An upright shaft turns the impeller of a pharmaceutical mixer. Heights in mm from the bowl's floor, up positive:

- Impeller hub, bore 85: 29 to 150, for keys 22 x 14 x 110. Below it a spacer, 23 to 29. Above it an M48x3 nut, threaded 42 deep and bored 52 deep.
- Lip seals: on 100 diameter at -10 to 2, on 120 at -102 to -90. Between them a slinger, bore 105, -87 to -71.
- Ball bearing, bore 100: -179 to -155. Under it, past a 4 mm spacer, a thrust bearing, bore 100, down to -221.
- Ball bearing, bore 90: -330 to -306, held by an M90x2 nut, 16 wide.
- Coupling hub, bore 80: -480 to -380, key 22 x 14 x 90, and an M16 end bolt.

Peak torque is 3360 N m, thrust 15 kN downward, speed 147 rpm. The top is washed at 80 °C. 12 a year.

Everything slides on from one end or the other, so the shaft is thickest at the 120 mm seal track and steps down both ways. The downward thrust goes from a 112 mm collar through the upper bearing's inner ring and the spacer to the thrust bearing.

The top meets product and wash water, so I turn the shaft from 316, 670 mm long, and grind the seats between centres. The M16 hole in the lower end opens in a 60° cone, 23 mm wide at its mouth: without it, only the top end would have a centre. Lips would wear a groove in 316, so the seal tracks are hard-chromed, as is the hub's seat.

One hub key would carry 3.36 kN m/42.5 mm = 79 kN on 88 x 5 mm: 180 N/mm², close to yield. Two opposite keys halve that. They leave a core of 67 mm, which sees 57 N/mm² in shear at peak torque, about half of what 316 stands.

Bearing and hub shoulders have reliefs 3 mm wide, so that the grinding wheel can run out. A short cone leads the 100 mm seal on.

The part in FreeCAD (millimetres):

```python
"""Main shaft."""

import math

import FreeCAD as App
import Part
from FreeCAD import Vector

KEYS = {42: (12, 8, 5, 3.3), 48: (14, 9, 5.5, 3.8), 60: (18, 11, 7, 4.4), 80: (22, 14, 9, 5.4), 85: (22, 14, 9, 5.4)}  # DIN 6885: width, height, depth in shaft, in hub
TIGHT = 0.02  # seats of hubs and pins
BEARING_TIGHT = 0.01
SEAL_LEAD = {100: (95, 7), 45: (41.5, 5)}
RELIEF = (1, 3)  # at a shaft's shoulders: under the diameter, wide
CENTRE_HOLES = (3, 5, 8)
SLINGER_BORE = 105
SLINGER_H = 16
SLEEVE_TOP = -89
TOP_BEARING, TOP_BEARING_Z = (100, 150, 24), -179  # 6020
THRUST_Z = -221
LOW_BEARING, LOW_BEARING_Z = (90, 140, 24), -330  # 6018
CUP_SEAL, SLEEVE_SEAL, LOCK_NUT = (100, 130, 12), (120, 150, 12), (90, 120, 16)
SHAFT_END_D, SHAFT_Z, SLINGER_Z = 80, -480, SLEEVE_TOP + 2
HUB_BORE = 85
HUB_H = 150
SPACER_Z = (23, 29)
HUB_KEY_L, HUB_KEY_Z, SHAFT_KEY_L = 110, 86, 90
CAP_THREAD = 48
CAP_PITCH = 3
CAP_THREAD_L = 40
LOCK_PITCH = 2
END_TAPPED = (16, 36)
END_CENTRE = 23  # mouth of the 60 degree cone in the tapped end, for grinding between centres
MAIN_COUPLING = (200, 100, 45, 5, 5.5)  # diameter, hub length, gap, jaws, their end play


def turned(*points):
    """The half section (r, z) of a round piece."""
    corners = [Vector(r, 0, z) for r, z in points]
    return Part.Face(Part.makePolygon(corners + corners[:1]))


def keyway(d, z, length, angle=0):
    """The cutter of a round-ended keyway in a shaft, z at its middle."""
    width, _, depth, _ = KEYS[d]
    x, r = d / 2 - depth, width / 2
    low, high = z - length / 2 + r, z + length / 2 - r
    wire = Part.Wire([
        Part.LineSegment(Vector(x, r, low), Vector(x, r, high)).toShape(),
        Part.Arc(Vector(x, r, high), Vector(x, 0, high + r), Vector(x, -r, high)).toShape(),
        Part.LineSegment(Vector(x, -r, high), Vector(x, -r, low)).toShape(),
        Part.Arc(Vector(x, -r, low), Vector(x, 0, low - r), Vector(x, r, low)).toShape(),
    ])
    return Part.Face(wire).extrude(Vector(12, 0, 0)).rotated(Vector(0, 0, 0), Vector(0, 0, 1), angle)


def stepped(start, *steps):
    """A shaft's half section from its steps (diameter, upper end), both ends chamfered; two diameters make a cone."""
    points, z = [], start
    for d, end in steps:
        low, high = d if isinstance(d, tuple) else (d, d)
        points += [p for p in ((low / 2, z), (high / 2, end)) if p not in points]
        z = end
    (r0, _), (r1, _) = points[0], points[-1]
    return turned((0, start), (r0 - 1.5, start), (r0, start + 1.5), *points[1:-1], (r1, z - 1.5), (r1 - 1.5, z), (0, z))


def relieved(d, z, above=False):
    """The steps of a seat that ends at the shoulder z; or, above, of its relief where it starts there."""
    under, wide = RELIEF
    return [(round(d) - under, z + wide)] if above else [(d, z - wide), (round(d) - under, z)]


SHAFT_COLLAR_Z = TOP_BEARING_Z + TOP_BEARING[2]
LOCK_THREAD_Z, CAP_THREAD_Z = (LOW_BEARING_Z - LOCK_NUT[2] - 2, LOW_BEARING_Z - LOCK_PITCH), (HUB_H + CAP_THREAD_L, HUB_H + CAP_PITCH)

coupling = [*relieved(SHAFT_END_D + TIGHT, SHAFT_Z + MAIN_COUPLING[1]), (85, LOCK_THREAD_Z[0])]
low_seat = [(LOCK_NUT[0], LOCK_THREAD_Z[1]), (LOCK_NUT[0] - 3, LOW_BEARING_Z + LOCK_PITCH), *relieved(LOW_BEARING[0] + BEARING_TIGHT, LOW_BEARING_Z + LOW_BEARING[2]), (98, THRUST_Z)]
top_seat = [*relieved(TOP_BEARING[0] + BEARING_TIGHT, SHAFT_COLLAR_Z), (112, SHAFT_COLLAR_Z + 5)]
track, (lead_d, lead_l) = CUP_SEAL[0], SEAL_LEAD[CUP_SEAL[0]]  # seal tracks and hub seat are hard-chromed
seal_tracks = [(SLEEVE_SEAL[0], SLINGER_Z), *relieved(SLINGER_BORE, SLINGER_Z, above=True), (SLINGER_BORE + 2 * TIGHT, SLINGER_Z + SLINGER_H), ((SLINGER_BORE + 2 * TIGHT, track), SLINGER_Z + SLINGER_H + 5),
               (track, SPACER_Z[0] - lead_l), ((track, lead_d), SPACER_Z[0])]
hub_seat = [*relieved(HUB_BORE, SPACER_Z[0], above=True), (HUB_BORE - 0.04, HUB_H - 4), (CAP_THREAD - 4.5, CAP_THREAD_Z[1]), (CAP_THREAD, CAP_THREAD_Z[0])]

section = stepped(SHAFT_Z, *coupling, *low_seat, *top_seat, *seal_tracks, *hub_seat)
shaft = section.revolve(Vector(0, 0, 0), Vector(0, 0, 1), 360)

lead_ins = []
for z in (LOCK_THREAD_Z[0], SLINGER_Z):
    circles = [e for e in shaft.Edges if isinstance(e.Curve, Part.Circle) and abs(e.Curve.Center.z - z) < 0.1]
    lead_ins.append(max(circles, key=lambda e: e.Curve.Radius))
shaft = shaft.makeChamfer(1.5, lead_ins)  # lead-ins for nut and sleeve seal

tapped_d, tapped_depth = END_TAPPED
centre_r, end_centre_r = CENTRE_HOLES[2] / 2, END_CENTRE / 2
shaft = shaft.cut([
    Part.makeCylinder(tapped_d / 2, tapped_depth, Vector(0, 0, SHAFT_Z)),
    Part.makeCone(end_centre_r, 0, end_centre_r / math.tan(math.radians(30)), Vector(0, 0, SHAFT_Z), Vector(0, 0, 1)),
    Part.makeCone(centre_r, 0, centre_r / math.tan(math.radians(30)), Vector(0, 0, CAP_THREAD_Z[0]), Vector(0, 0, -1)),
    keyway(SHAFT_END_D, SHAFT_Z + MAIN_COUPLING[1] / 2, SHAFT_KEY_L),
    *[keyway(HUB_BORE, HUB_KEY_Z, HUB_KEY_L, angle) for angle in (0, 180)],
])

result = shaft
Part.show(result)
```
